An obstacle sensor looks out through a slot in a cart's 12 mm end plate and needs something to hold it from behind. The sensor is 40 mm wide, 94 mm high and 64 mm deep, weighs 0.25 kg, and its face stands 2 mm proud of the plate.

Datum is the plate's rear face, at the slot's mid-height. The sensor takes two M5 screws through its side, 32 mm behind the datum and 22 mm above and below it. Its cable comes out at the back, 50 mm behind the datum. The aim must survive knocks and shaking in a steel hall. We fit 240 a year.

The screws go in from the side, so a flat plate standing square on the end plate, against the sensor's flank, does the job without a fold. I use 5 mm S235, laser-cut and welded along its 72 mm edge. That long seam keeps the sensor's aim; the 0.25 kg itself is nothing.

The tab reaches back 50 mm, as far as the sensor's body, and leaves the cable free. The two 5.5 mm holes sit 32 mm from the weld and 44 mm apart. They keep 14 mm to the nearest edge and leave about half a millimetre to set how far the face stands out. The two free corners are rounded to 8 mm.

The part in CadQuery (millimetres):

```python
"""Sensor tab."""

import cadquery as cq

CLEAR = {4: 4.5, 5: 5.5, 6: 6.6, 8: 9, 12: 13.5, 16: 17.5}  # clearance holes
ANGLE_T = 5
TAB_L, TAB_H, TAB_SCREW_AT, TAB_SCREWS = 50, 72, 32, 44
SIDES = (-1, 1)

holes = (
    cq.Workplane("XY")
    .pushPoints([(TAB_SCREW_AT, s * TAB_SCREWS / 2) for s in SIDES])
    .circle(CLEAR[5] / 2)
    .extrude(ANGLE_T, both=True)
)

result = (
    cq.Workplane("XY")
    .box(TAB_L, TAB_H, ANGLE_T, centered=(False, True, True))
    .edges("|Z and >X")
    .fillet(8)
    .cut(holes)
)
```
